- The hinge pin of garden shears, which also clamps the jaws with an adjustable preload.
- Stack below the head, in mm: spring washer 0.42 (14 outside, 7.2 hole); moving blade 3.5 (7.0 bore); fixed hook 3.5; plain washer 1.6 (6.4 hole); M6 lock nut up to 7.0 high.
- The hook's seat is 7.05 across with two flats 6.1 apart; it must stop the bolt turning.
- About 1.9 kN passes sideways from blade to hook as the blade swings 40°.
- No thread where blade and hook meet.
- Leave about 0.5 for the nut to take up as the faces wear.
- The owner adjusts it with ordinary spanners.
- Sap, rain and grit; 200,000 a year.

The side load crosses where blade and hook meet, 3.92 mm under the head, so a plain shank covers that plane. It is 6.94 mm in diameter, 0.06 mm under the blade's bore, and 6.8 mm long, so it reaches 2.9 mm into the hook. At the plane 1,900 N over 35.6 mm² is about 53 MPa.

Two flats 6 mm apart start 3.4 mm under the head and key the bolt in the hook. The shank stops 0.6 mm short of the hook's rear face, so the plain washer can follow about 0.5 mm of wear before it meets the shoulder.

The M6 thread ends 17 mm under the head, about 1 mm beyond the tallest nut. The head is 10 mm across and 3 mm high, with two flats for an 8 mm spanner. The bolt is cold headed from 23MnB4, thread rolled, hardened, ground on the shank and plated.

The part in CadQuery (millimetres):

```python
"""Pivot bolt."""

import cadquery as cq

THREAD, PITCH = 6, 1  # M6
BORE, SHANK_PLAY = 7, 0.06
KEY_FLATS, KEY_START = 6, 3.4  # two flats on the shank, from this far under the head
HEAD_D, HEAD_H, HEAD_EDGE, BOLT_FILLET = 10, 3, 1.2, 0.2
HEAD_FLATS = 8
SHANK_L, SHANK_CONE = 6.8, 0.4  # through the blade, and all but 0.6 of the hook, which is left to take up wear
BOLT_L, THREAD_START = 17, SHANK_L + SHANK_CONE + PITCH
THREAD_BLANK = THREAD - 0.65 * PITCH

BOLT_THREAD = [(0, -BOLT_L), ((THREAD - PITCH) / 2, -BOLT_L), (THREAD / 2, PITCH / 2 - BOLT_L),
               (THREAD / 2, -THREAD_START), (THREAD_BLANK / 2, -THREAD_START)]
BOLT_SHOULDER = [(THREAD_BLANK / 2, -SHANK_L - SHANK_CONE), ((BORE - SHANK_PLAY) / 2, -SHANK_L)]
BOLT_HEAD = [((BORE - SHANK_PLAY) / 2, 0), (HEAD_D / 2, 0), (HEAD_D / 2, HEAD_H), (0, HEAD_H)]

bolt = (
    cq.Workplane("XZ")
    .polyline(BOLT_THREAD + BOLT_SHOULDER + BOLT_HEAD)
    .close()
    .revolve(360, (0, 0, 0), (0, 1, 0))
)

# the rim of the head, then both edges of its underside
bolt = bolt.faces(">Z").edges("%CIRCLE").fillet(HEAD_EDGE)
bolt = (
    bolt.edges("%CIRCLE")
    .filter(lambda edge: abs(edge.Center().z) < 1e-4)
    .fillet(BOLT_FILLET)
)

bolt = bolt.intersect(cq.Workplane("XY").box(2 * HEAD_D, HEAD_FLATS, 2 * BOLT_L))

key = (
    cq.Workplane("XY")
    .workplane(offset=-KEY_START)
    .circle(BORE)
    .rect(KEY_FLATS, BORE)
    .extrude(KEY_START - SHANK_L - SHANK_CONE)
)

result = bolt.cut(key)
```
